An air cylinder pushes a rod through a vacuum gland in a wall, and something has to hold the cylinder off that wall. That's your part.

Datum: the wall's rear face on the rod's axis, y to the rear. The gland ends flush with this face; its flange is 35.5 mm across and has no fixing of its own, so your part keeps it in. The push rod is 16 mm in diameter. The cylinder is ISO 21287, size 40: body 54.5 mm square, four M5 screws on a 38 mm square, running from its rear end into the wall. Its own rod is also 16 mm, stands 7 mm out of its front face at rest and moves 19.8 mm toward the wall. It's greased and must never reach the gland.

The cylinder pushes with up to 817 N. It all sits outside the vacuum, in a dry cabinet. Sixty a year.

Length is the size that matters. The cylinder's rod end stands 7 mm out and travels 19.8 mm, so anything under 26.8 mm would let greased rod touch the gland. At 27 mm it stops 0.2 mm short.

The section copies the cylinder, 54.5 mm square with 4 mm corners, so the two sit flush and the four 5.5 mm holes on the 38 mm square line up. The 20 mm bore clears the 16 mm rod by 2 mm all round, and the face around it covers the gland's 35.5 mm flange and holds it in.

As the cylinder pushes, it pulls away from the wall. The screws carry that 817 N, and the spacer sees only their clamping, spread over about 2,500 mm². Aluminium 6061 is ample. It is milled from a block, which gives two flat, parallel end faces to keep the rod square to its gland, and anodised.

The part in CadQuery (millimetres):

```python
"""Cylinder spacer. Keeps the cylinder's own rod out of the vacuum gland."""

import cadquery as cq

CLEAR = {3: 3.4, 4: 4.5, 5: 5.5, 6: 6.6}
CYLINDER_SIDE = 54.5
CYLINDER_SCREWS = 38
SPACER_L = 27

result = (
    cq.Workplane("XZ", origin=(0, SPACER_L, 0))
    .rect(CYLINDER_SIDE, CYLINDER_SIDE)
    .extrude(SPACER_L)
    .edges("|Y")
    .fillet(4)
    .cut(cq.Workplane("XZ", origin=(0, SPACER_L, 0)).circle(20 / 2).extrude(SPACER_L))
    .cut(
        cq.Workplane("XZ", origin=(0, SPACER_L, 0))
        .rarray(CYLINDER_SCREWS, CYLINDER_SCREWS, 2, 2)
        .circle(CLEAR[5] / 2)
        .extrude(SPACER_L)
    )
)
```
